The body of a welding robot's wrist swings in a fork and holds the last drive. Inside, two mitre gears meet at right angles in grease.

Datum: wrist centre; y across the fork, x to the tool.
- Bend reducer output: 46 diameter, face at y = −23, eight M3 on 34, a hole for a 4 mm pin. Its fixed housing, 58 across, reaches y = −26.
- At +y: a thin bearing and a shaft seal, each 30 × 42 × 7.
- Tool side: reducer on a face at x = 48, pilot 40 × 1, eight M3 on 66, a dowel at radius 33. Its shaft runs in a 22 × 7 bearing from x = 24 to 31.
- Rear: a cap on x = −44, spigot 36 × 7, four M3 on 52.
- The fork's cheeks stand at y = ±41, its root 64 behind.
- Zero mark: a 3 mm hole on top of the fork at x = 0, y = 44.5. One in the body stands beside it when the wrist is straight.
- Peak torque 43 N m about y.
- Sealed against dust. 300 a year.

Two short barrels crossing at the wrist centre enclose both shafts with little metal. One cross-shaped core forms the inside, so I sand cast the body in A356, heat treated to T6, and mill it from four sides. Only the zero mark is drilled from above.

The sides lie at ±38.5, which leaves 2.5 to each cheek. The rear corner turns on a radius of 58, inside the fork's 64.

The bend reducer's screws can only be driven from the opposite side. The room there is bored to 40.4, just over the 39.5 that M3 heads on a 34 circle need, and ends on a 7 mm web. At 43 N m each of the eight screws carries about 320 N.

The 42 seat is 15.5 deep and takes the bearing with the seal outside it. The other seats are a 46 pilot for the bend reducer, a 40 pilot and a 22 bearing bore toward the tool, and a 36 bore for the cap. The gear teeth depend on these faces, so the reducers' seats are held to 0.05.

CAD program (CadQuery, mm):

```python
"""Wrist body."""

import math
import cadquery as cq

STOCK = 3  # machining stock on castings
PLAY = 0.02
LEAD_IN, SEAL_LEAD_IN = 0.5, 1
M3_PITCH, M3_TAP_DRILL, M3_CLEAR = 0.5, 2.5, 3.4
UP = (0, 0, 1)
NEAR = (0, -1, 0)
FAR = (0, 1, 0)
FRONT = (1, 0, 0)
BACK = (-1, 0, 0)
CENTRE = [(0, 0)]


def face(normal, x=0, y=0, z=0):
    """The workplane through a point that looks along one of the six ways; its own x is the piece's x, or y on ends."""
    return cq.Workplane(cq.Plane((x, y, z), FAR if normal in (FRONT, BACK) else FRONT, normal))


def polar(r, degrees):
    return r * math.cos(math.radians(degrees)), r * math.sin(math.radians(degrees))


def ring(pcd, count):
    """A screw circle; it straddles the axes."""
    return [polar(pcd / 2, 180 / count + 360 * k / count) for k in range(count)]


SEAL_W = 7
FLAT_PCD = 66
FLAT_BODY = 58
FLAT_PILOT = 40
FLAT_SCREWS = 8
FLAT_OUT_D = 46
FLAT_OUT_Z = 30
FLAT_OUT_PCD = 34
BEARINGS = {"608": (8, 22, 7), "6806": (30, 42, 7)}
SMALL_PIN_D = 4
SMALL_PIN_IN = 6
MARK_D, MARK_DEPTH = 3, 3  # zero mark on top, which stands beside the fork's when the wrist is straight

FORK_SIDE = 53
BODY_R, BODY_SIDE, BODY_BACK, BODY_FRONT, BODY_BARREL = 37.5, 38.5, -44, 48, 40
BEND_OUT_Y = FLAT_OUT_Z - FORK_SIDE
BODY_SCREW_DEPTH = 7


def turn(outline):
    """Revolves an outline of (radius, height) about the z axis."""
    return cq.Workplane("XZ").polyline(outline).close().revolve(360, (0, 0, 0), (0, 1, 0)).val()


def drill_tip(d, depth):
    """The end of a drill's outline, with its point."""
    return [(d / 2, -depth), (0, -depth - d / 2 * math.tan(math.radians(20)))]


def seat(d, depth, lead=LEAD_IN):
    """A fit, with a lead-in."""
    r = d / 2
    return turn([(0, 0), (r + lead, 0), (r, -lead), (r, -depth), (0, -depth)])


def tap(depth):
    """A blind M3 thread."""
    top = [(0, 0), (1.5, 0), (1.5, -depth), (M3_TAP_DRILL / 2, -depth)]
    return turn(top + drill_tip(M3_TAP_DRILL, depth + 2 * M3_PITCH))


def pin_seat(depth=SMALL_PIN_IN):
    """A blind reamed hole, with a lead-in."""
    r, drill = SMALL_PIN_D / 2, SMALL_PIN_D - 0.1
    top = [(0, 0), (r + LEAD_IN, 0), (r, -LEAD_IN), (r, -depth), (drill / 2, -depth)]
    return turn(top + drill_tip(drill, depth + 1.5))


# wrist body skin
skin = (
    cq.Workplane("XY")
    .polyline([(BODY_BACK - STOCK - 2, 0), (BODY_BACK - STOCK + 1, BODY_R - 1), (BODY_FRONT + STOCK - 1, BODY_R), (BODY_FRONT + STOCK + 2, 0)])
    .close()
    .revolve(360, (0, 0, 0), (1, 0, 0))
)
barrel = (
    cq.Workplane("XY")
    .polyline([(0, -BODY_SIDE - 5), (BODY_BARREL - 0.5, -BODY_SIDE - 2), (BODY_BARREL + 1, 0), (BODY_BARREL - 0.5, BODY_SIDE + 2), (0, BODY_SIDE + 5)])
    .close()
    .revolve(360, (0, 0, 0), (0, 1, 0))
    .rotate((0, 0, 0), (0, 1, 0), 20)
)

# wrist body room
room = (
    cq.Workplane("XY")
    .polyline([(0, -50), (26, -50), (26, BEND_OUT_Y - 5), (11, BEND_OUT_Y - 5), (11, -13.5), (17.5, -13.5), (17.5, 50), (0, 50)])
    .close()
    .revolve(360, (0, 0, 0), (0, 1, 0))
)
passage = (
    cq.Workplane("XY")
    .polyline([(BODY_FRONT + 12, 0), (BODY_FRONT + 12, 8.5), (0, 8.5), (0, 12), (BODY_BACK - 12, 15), (BODY_BACK - 12, 0)])
    .close()
    .revolve(360, (0, 0, 0), (1, 0, 0))
)

# the casting, with its four faces milled
milled = cq.Workplane("XY").box(BODY_FRONT - BODY_BACK, 2 * BODY_SIDE, 100).translate(((BODY_FRONT + BODY_BACK) / 2, 0, 0))
wrist = skin.union(barrel).cut(room.union(passage)).intersect(milled)

# near side
wrist = (
    wrist
    .cut(face(NEAR, y=-BODY_SIDE).circle(FLAT_BODY / 2 + 1).extrude(-(BODY_SIDE + BEND_OUT_Y - 2)))
    .cut(face(NEAR, y=BEND_OUT_Y - 2).pushPoints(CENTRE).eachpoint(seat(FLAT_OUT_D, 2), True))
    .cut(face(NEAR, y=BEND_OUT_Y).pushPoints(ring(FLAT_OUT_PCD, FLAT_SCREWS)).circle(M3_CLEAR / 2).extrude(-(BODY_SCREW_DEPTH + 1)))
    .cut(face(NEAR, y=BEND_OUT_Y).pushPoints([(-FLAT_OUT_PCD / 2, 0)]).eachpoint(pin_seat(), True))
)

# far side: the support bearing, and outside it a lip seal
bearing = seat(BEARINGS["6806"][1], BEARINGS["6806"][2] + SEAL_W + 1.5)
wrist = (
    wrist
    .cut(face(FAR, y=BODY_SIDE).pushPoints(CENTRE).eachpoint(bearing, True))
    .cut(face(FAR, y=BODY_SIDE).circle(40.4 / 2).extrude(-(BODY_SIDE - BEND_OUT_Y - BODY_SCREW_DEPTH)))
)

# zero mark
mark = turn([(0, 1), (MARK_D / 2, 1)] + drill_tip(MARK_D, MARK_DEPTH + 1))
wrist = wrist.cut(face(UP, 0, BODY_SIDE - 3, BODY_BARREL).pushPoints(CENTRE).eachpoint(mark, True))

# front end
wrist = (
    wrist
    .cut(face(FRONT, BODY_FRONT).pushPoints(CENTRE).eachpoint(seat(FLAT_PILOT, 1.5), True))
    .cut(face(FRONT, BODY_FRONT - 1.5).pushPoints(CENTRE).eachpoint(seat(BEARINGS["608"][1] + PLAY, 31), True))
    .cut(face(FRONT, BODY_FRONT).pushPoints(ring(FLAT_PCD, FLAT_SCREWS)).eachpoint(tap(8), True))
    .cut(face(FRONT, BODY_FRONT).pushPoints([(-FLAT_PCD / 2, 0)]).eachpoint(pin_seat(8), True))
)

# rear end
wrist = (
    wrist
    .cut(face(BACK, BODY_BACK).pushPoints(CENTRE).eachpoint(seat(36, 8, SEAL_LEAD_IN), True))
    .cut(face(BACK, BODY_BACK).pushPoints(ring(52, 4)).eachpoint(tap(7), True))
)

result = wrist
```
